Please design the centre joint of a small three-arm robot. It ties three channel-shaped arms together and sets them at 120 degrees.

Datum: the robot's vertical centre line and the top of the channels' floors. Each arm is open on top, with a seat 6.5 mm wide that runs straight for 30.5 mm from the centre. The walls rise 12.4 mm above the floor; stay below their rims. The arms' pointed ends meet at the centre, so in each corner between two arms their walls fill the space from 3.75 to 5.5 mm radius. Each floor has 2.7 mm holes at 5 and 26 mm. A circuit board lies in each channel from 30 mm outward, 2 mm above the floor; stay clear of its end.

A wheel pushes each arm up with 7 N, up to 135 mm out, and can twist it with 0.28 N m. A 0.5 kg payload rests on top. The wheels should sit within 0.5 mm of their true direction at 127 mm. We need one.

The joint must hold three directions and take bending and twist from each arm. A Y that lies inside the channels does both.

I mill it from 6061-T6 plate; for one piece no tooling pays. Each bar is 6.45 mm wide in the 6.5 mm seat. That 0.05 mm of play over 29.5 mm lets an arm swing about 0.1 degree, or 0.2 mm at the wheel.

The bars are 12 mm high, 0.4 mm under the rims, so they back the walls over nearly their full height when an arm is twisted. Holes of 2.7 mm at 5 and 26 mm take through screws. The 21 mm between them turns 7 N x 109 mm into about 36 N on the inner screw.

A cutter would leave a radius in the three inner corners, just where the arms' sharp wall ends sit. I drill them out at 4 mm. A 0.3 mm chamfer underneath leads the piece into the channels.

CAD program (build123d, mm):

```python
"""Spider. Y piece that lies in the three channels and sets them at 120 degrees."""

from build123d import *

ARM_ANGLES = {"near": -90, "right": 30, "left": 150}
LEAD_IN = 0.3
M25_CLEAR = 2.7
SPIDER_SCREWS = (5, 26)
SPIDER_L, SPIDER_W, SPIDER_H = 29.5, 6.45, 12
RELIEF_D, RELIEF_AT = 4, 5.5  # drilled out for the arms' sharp corners

with BuildPart() as spider:
    with BuildSketch():
        with PolarLocations(SPIDER_L / 2, len(ARM_ANGLES)):
            Rectangle(SPIDER_L, SPIDER_W)
    extrude(amount=SPIDER_H)
    chamfer(spider.faces().sort_by(Axis.Z)[0].edges(), LEAD_IN)
    with PolarLocations(RELIEF_AT, len(ARM_ANGLES), start_angle=60):
        Hole(RELIEF_D / 2)
    for radius in SPIDER_SCREWS:
        with PolarLocations(radius, len(ARM_ANGLES)):
            Hole(M25_CLEAR / 2)

result = spider.part
```
